Between a robot's rear road wheel and its drive sprocket, both runs of the track chain need a support to ride on, in the same space that a motor crosses. Take the sprocket's axis as datum, with distances forward. The chain's rollers are 8.51 mm across, run centred 38.6 mm above and below the axis, and have 7.75 mm between their side plates. The sprocket is 82 mm across. The road wheel, 28 mm across its tread, is centred 154.5 mm forward and 18.7 mm down. The motor is 56 mm across, centred 84.5 mm forward, and slides 3 mm in all for adjustment. M5 studs hold the support at 53.5 mm forward, 23 mm down, and at 125.5 mm forward, 23 mm up. The lower run may press with 90 N, in grit and wet. Two supports a year.

The chain leaves a slot 7.75 mm wide, so the support is a plate on edge: 6 mm thick, with about 0.9 mm free on each side. S355 resists the rollers and the grit, and zinc keeps off rust.

The height follows from the rollers: 2 x (38.6 - 0.5) - 8.5 = 67.7 mm. The rollers of a straight run thus pass 0.5 mm clear. The lower run touches only when it is pushed in, but the upper one, with its pads, sags onto the plate at any usual tension. At 92 mm long the plate nearly fills the gap, ending about 2.5 mm from the sprocket and 5 mm from the road wheel's tread. Corners of 10 mm radius lead the rollers on.

The motor opening is 58 mm wide and 3 mm longer, so the motor can slide without touching. That leaves 4.8 mm of steel above and below. Taken as a straight beam over the opening, this strip sees 90 x 61 / 4 = 1,370 N mm, or about 59 MPa, so it holds.

Opening, two 5.5 mm stud holes and outline are laser-cut together, and tumbling breaks the edges.

The part in build123d (millimetres):

```python
"""Track guide. x runs rearward from its middle, y up."""

import math
from build123d import *

CLEAR = {3: 3.4, 4: 4.5, 5: 5.5, 6: 6.6}  # clearance holes by metric thread size
TRACK_CHAIN = dict(pitch=12.7, roller=8.51, between=7.75, inner=11.3, pin=4.45, pin_l=17, high=11.8, plate=1.5, tooth=7.2)
TRACK_TEETH = 19
TRACK_LINKS = 72
TRACK_R = TRACK_CHAIN["pitch"] / 2 / math.sin(math.pi / TRACK_TEETH)
TRACK_CENTRES = (TRACK_LINKS - TRACK_TEETH) * TRACK_CHAIN["pitch"] / 2
AXLE_Z = 60
IDLER_Y = -37
DRIVE_Y = IDLER_Y + TRACK_CENTRES
MOTOR_SLIDE = 3
DRIVE_CENTRES = 84.55
MOTOR_Y = DRIVE_Y - DRIVE_CENTRES
GUIDE_Y, GUIDE_L, GUIDE_T, GUIDE_R, GUIDE_PLAY, GUIDE_HOLE = 210, 92, 6, 10, 0.5, 58
GUIDE_H = 2 * (TRACK_R - GUIDE_PLAY) - TRACK_CHAIN["roller"]
GUIDE_TIES = [(GUIDE_Y + way * 36, AXLE_Z - way * 23) for way in (1, -1)]

with BuildPart() as guide:
    with BuildSketch():
        RectangleRounded(GUIDE_L, GUIDE_H, GUIDE_R)
        with Locations((MOTOR_Y - GUIDE_Y, 0)):
            SlotCenterToCenter(MOTOR_SLIDE, GUIDE_HOLE, mode=Mode.SUBTRACT)
        with Locations(*[(y - GUIDE_Y, z - AXLE_Z) for y, z in GUIDE_TIES]):
            Circle(CLEAR[5] / 2, mode=Mode.SUBTRACT)
    extrude(amount=GUIDE_T / 2, both=True)

result = guide.part
```
